Dust on the rail and screw must not reach the balls of a moving carriage, and the part that sweeps it off, in greasy surroundings, may cost only little drag; 3,000 are needed a year. From the rail's foot, the channel's walls stand at x = ±31 mm, with tracks for 6.35 mm balls at x = ±30.25, z = 24; a 15 mm screw with two ball grooves turns at z = 32, and bed screws with washers reach up to 11.1 mm. The part is clamped between an end cap and a steel plate by screws in 6.6 mm bosses, 1.3 mm high, at (±21, 32) and (±14.5, 19), and an M4 nipple passes at (17, 40). From z = 31 up, side seals lie along the carriage's flanks, which are 59 mm apart, and the carriage's deck is at z = 45.

Low drag means that only thin rubber may touch. The body is 1.5 mm thick and stays 1.2 mm away from the walls and tracks. From its edge a 0.9 mm step carries a lip 0.4 mm thick, which follows the walls and tracks and presses on them by 0.25 mm.

The screw turns fast, so there the press is only 0.1 mm. A 0.9 mm web reaches in to it and thins to a 0.4 mm lip over its last 0.5 mm, to keep the screw's drag small. The hole has the screw's own form, with a lobe in each groove; a round hole would leave the grooves open.

Nitrile rubber stands the grease, and moulding gives all these edges at once. The holes fit over the 1.3 mm bosses, so tightening squeezes the body by 13 % and no more, and the lips keep their shape. The lower edge ends at 12.5 mm, 1.4 mm above the bed screws.

The mould's spread sets both presses. Fine rubber moulding holds the 15 mm hole to about ±0.15 mm and the 67 mm across the tracks to about ±0.35 mm. With a press of only 0.02 mm on the screw and 0.1 mm on the rail, an edge could stand 0.06 mm off the screw or 0.1 mm off the tracks, and dust would pass. Now at least 0.1 − 0.075 = 0.025 mm of press is left on the screw and 0.25 − 0.175 = 0.075 mm on the rail, or 0.04 mm at the bottom of the tracks, which lies 0.036 mm deeper than the ball.

That holds for a centred wiper. Its holes have 0.1 mm of play round the bosses, so once the carriage stands on its balls, the lips centre the wiper on the rail and screw, and only then are the screws tightened, at both ends.

The model, in build123d:

```python
"""Wiper, drawn lying flat: y here is the brief's z, the height above the rail's foot, and z = 0 is the face on the end cap."""

from build123d import *

AXIS = 32  # screw above the rail's foot
UP = (0, 0, 1)
RAIL_W = 86
WALL_IN = 31
FLOOR, FLOOR_W, FLOOR_EDGE = 9, 28, 13
CONFORM = 0.52  # radius of a Gothic arch's flanks, in ball diameters
GUIDE_BALL = 6.35
TRACK_X, TRACK_Z = 30.25, 24
SCREW_D, LEAD, STARTS = 15, 10, 2
NUT_BALL = 3.175
BALL_CIRCLE = 16
BODY_L = 74
BODY_W = 59
DECK = 45
NUT_TURNS = 2.5
EXIT_Y = NUT_TURNS * LEAD / 2
CAP_T = 12.5
CAP_SCREWS = [(s * x, z) for s in (-1, 1) for x, z in ((21, AXIS), (14.5, 19))]
BOSS_D = 6.6
PORT = (17, 40)
PORT_D = 4
WIPER_T = 1.5
WIPER_SEAT, WIPER_GAP, WIPER_LOW = 1.3, 1.2, 12.5  # the cap's bosses set the squeeze; body and plate stand clear of rail, screw and bed screws
LIP_T, LIP_PRESS, SCREW_PRESS = 0.4, 0.25, 0.1  # each press is more than the mould's spread a side
LIP_ROOT, LIP_ROOT_GAP = 0.9, 0.4
SEAL_Z = 31
ON_FLOOR = (Align.CENTER, Align.CENTER, Align.MIN)


def mirrored(half):
    return half + [(-x, z) for x, z in reversed(half)]


def holes(places, along, d, depth):
    with Locations(*[Plane(p, z_dir=along) for p in places]):
        Cylinder(d / 2, depth, align=ON_FLOOR, mode=Mode.SUBTRACT)


def flank(ball, play=0):
    """A flank's radius, and how far its centre lies past the ball's, both ways."""
    return CONFORM * ball + play, (CONFORM - 0.5) * ball / 2**0.5


def arches(ball, play=0):
    """Two facing Gothic arches, whose four flanks touch the ball at 45 degrees."""
    radius, shift = flank(ball, play)
    with BuildSketch() as section:
        Circle(ball)
        for centre in GridLocations(2 * shift, 2 * shift, 2, 2).locations:
            with Locations(centre):
                Circle(radius, mode=Mode.INTERSECT)
    return section.sketch


def groove_turn(play=0):
    """One turn of the ball groove about z, starting on +x."""
    with BuildPart() as turn:
        with BuildLine():
            helix = Helix(LEAD, LEAD, BALL_CIRCLE / 2)
        with BuildSketch(Plane(helix @ 0, x_dir=(1, 0, 0), z_dir=helix % 0)):
            add(arches(NUT_BALL, play))
        sweep(is_frenet=True)
    return turn.part


def channel():
    with BuildSketch() as inside:
        Polygon(*mirrored([(FLOOR_W / 2, FLOOR), (WALL_IN, FLOOR_EDGE), (WALL_IN, DECK)]), align=None)
        fillet(inside.vertices().group_by(Axis.Y)[1], 2)
    return inside.sketch


def wiper_outline(gap, screw_holes):
    """Follows the rail's walls and tracks at that gap."""
    with BuildSketch() as outline:
        offset(channel(), -gap)
        with Locations((0, WIPER_LOW)):
            Rectangle(RAIL_W, SEAL_Z - WIPER_LOW, align=(Align.CENTER, Align.MIN), mode=Mode.INTERSECT)
        with Locations((0, SEAL_Z)):
            Rectangle(BODY_W, DECK - SEAL_Z, align=(Align.CENTER, Align.MIN))
        with Locations((-TRACK_X, TRACK_Z), (TRACK_X, TRACK_Z)):
            Circle(GUIDE_BALL / 2 - gap)
        fillet(outline.vertices().group_by(Axis.Y)[-1], 0.8)
        for places, d in ((CAP_SCREWS, screw_holes), ([PORT], PORT_D + 0.2)):
            with Locations(*places):
                Circle(d / 2, mode=Mode.SUBTRACT)
    return outline.sketch


WIPER_Y = BODY_L / 2 + CAP_T + WIPER_SEAT - WIPER_T  # its inner face, from the carriage's middle


def screw_form(gap):
    """Follows the screw at that gap, so that a hole cut with it has a lobe in each groove."""
    with BuildPart() as screw:
        Cylinder(SCREW_D / 2 + gap, WIPER_T, align=ON_FLOOR)
        with Locations(*[(0, 0, -(WIPER_Y + EXIT_Y) % LEAD - i * LEAD / STARTS) for i in range(1, 6)]):
            add(groove_turn(-gap), mode=Mode.SUBTRACT)
    return screw.part


with BuildPart() as wiper:
    add(wiper_outline(WIPER_GAP, BOSS_D + 0.2))
    extrude(amount=WIPER_T)
    holes([(0, AXIS, 0)], UP, SCREW_D + 2 * WIPER_GAP, WIPER_T)
    # first the step and web, then the thin lip that alone touches rail and screw
    for gap, screw_gap, thickness in ((LIP_ROOT_GAP, LIP_ROOT_GAP, LIP_ROOT), (-LIP_PRESS, -SCREW_PRESS, LIP_T)):
        with BuildSketch(Plane.XY.offset(WIPER_T / 2)):
            add(wiper_outline(gap, BOSS_D + 0.2))
        extrude(amount=thickness / 2, both=True)
        form = screw_form(screw_gap)
        with Locations((0, AXIS, 0)):
            add(form, mode=Mode.SUBTRACT)

result = wiper.part
```
